Two stub axles a year carry the middle leg wheels of a walking robot, each hung on a gearhead's output shaft alone. Measured outwards from the gearhead's fixed face, the 8 mm shaft projects 12 mm and has a 3 mm cross hole at 8.5 mm; the wheel's 3 mm hub begins at 38.1 mm, has a 12.2 mm bore and is turned by a 2.5 mm cross pin, 16 mm long, in its mid-plane, and trial wheels up to 40 mm thick must later fit from the same point, with nothing reaching beyond 137 mm. The drive reverses at up to 2 N m, a foot centred at 56 mm, 105 mm from the axis, lands with 70 N while scrubbing with 49 N in any direction, the wheel must come off with spanners, and the place is dry.

Hexagon bar, 18 mm across flats, gives a head that a spanner can hold, so tightening the wheel does not load the gears. It is free-cutting steel, turned, reamed and zinc-plated. The head's 8 mm bore takes the shaft, with a 3 mm cross hole for a spring pin, and its 14 mm neck stands 0.5 mm off the fixed face.

Beyond the head runs an M12 thread. Two stock nuts and a washer fill the distance to the hub, and a 9.6 mm relief lets the first nut run right up to the head. A 40 mm wheel with its washers and nut needs 93 mm of axle; I make it 103.

A 7 mm hole to 70 mm depth saves about 17 g. That leaves the relief 62 mm³, and a foot scrubbing sideways gives (70 x 42 + 49 x 105) / 62 = 130 MPa there. The wheel's nut, drawn to 10 N m, pulls with about 10 / (0.2 x 0.012) = 4,200 N, and on the relief's 34 mm² that adds about 120 MPa. The sum, 250 MPa, stays below the drawn bar's yield of about 375 MPa, but the torque usual for a solid M12 would tear the relief, so 10 N m is the limit. The slot for the cross pin is 4.2 mm long, to absorb variations in nut height.

The model, in CadQuery:

```python
"""Middle axle, along z from the neck's free face, which stands 0.5 mm outside the gearhead's fixed face."""

import math
import cadquery as cq

AXLE_D = 12
AXLE_L = 103
AXLE_CHAMFER = 1.2
HEAD_FLATS = 18
HEAD_L = 14
NECK_D = 14
NECK_L = 4
EDGE = 0.5
HEAD_FACE, HEAD_RIM = HEAD_FLATS / 2 - EDGE / 2, HEAD_FLATS / 2 + 2  # radii between which its corners are bevelled
HEAD_BEVEL = (HEAD_RIM - HEAD_FACE) * math.tan(math.radians(30))
RELIEF_D = 9.6
RELIEF_W = 3
SHAFT_D = 8
BORE_L, PILOT_D, PILOT_L = 12, 7.8, 12.5
HOLLOW_D, HOLLOW_L = 7, 70  # drilled on, for lightness
CENTRE_D, CENTRE_ANGLE = 3, 60  # for the tailstock
SPRING_PIN_D = 3
SPRING_PIN_Z = 8
KEYWAY_W = 2.6
KEYWAY_L = 4.2
DRILL_POINT = 118
HUB_T = 3
MIDDLE_LEG = dict(nuts=2, root=24, tip=92, width=20, screws=30, gauge=8, shoe=62, heel=68, heel_width=20, toe=5)
NUT_M12 = (12, 18, 10.8)
FLAT_WASHER = (20, 13, 2)


def hub_seat(leg):
    """From the neck's free face to the middle of the hub, which is set off by its nuts and a flat washer."""
    return HEAD_L + leg["nuts"] * NUT_M12[2] + FLAT_WASHER[2] + HUB_T / 2


leg = MIDDLE_LEG

point = 1 / math.tan(math.radians(DRILL_POINT / 2))
centre = CENTRE_D / 2 / math.tan(math.radians(CENTRE_ANGLE / 2))
rod, neck, bore, pilot, hollow = AXLE_D / 2, NECK_D / 2, SHAFT_D / 2, PILOT_D / 2, HOLLOW_D / 2

part = (
    cq.Workplane("XZ")
    .polyline([
        (bore + EDGE, 0), (neck - EDGE, 0), (neck, EDGE), (neck, NECK_L), (HEAD_FACE, NECK_L), (HEAD_RIM, NECK_L + HEAD_BEVEL),
        (HEAD_RIM, HEAD_L - HEAD_BEVEL), (HEAD_FACE, HEAD_L), (rod, HEAD_L), (rod, AXLE_L - AXLE_CHAMFER), (rod - AXLE_CHAMFER, AXLE_L),
        (CENTRE_D / 2, AXLE_L), (0, AXLE_L - centre), (0, HOLLOW_L + hollow * point), (hollow, HOLLOW_L),
        (hollow, PILOT_L + (pilot - hollow) * point), (pilot, PILOT_L), (pilot, BORE_L), (bore, BORE_L), (bore, EDGE),
    ])
    .close()
    .revolve(360, (0, 0), (0, 1))
)

hexagon = cq.Workplane("XY").polygon(6, HEAD_FLATS, circumscribed=True).extrude(AXLE_L)
part = part.intersect(hexagon)

if leg["nuts"]:
    relief = (
        cq.Workplane("XY", origin=(0, 0, HEAD_L))
        .circle(HEAD_FLATS / 2)
        .circle(RELIEF_D / 2)
        .extrude(RELIEF_W)
    )
    part = part.cut(relief)

cross_holes = (
    cq.Workplane("YZ")
    .moveTo(0, SPRING_PIN_Z)
    .circle(SPRING_PIN_D / 2)
    .moveTo(0, hub_seat(leg))
    .slot2D(KEYWAY_L, KEYWAY_W, 90)
    .extrude(HEAD_FLATS, both=True)
)

result = part.cut(cross_holes)
```
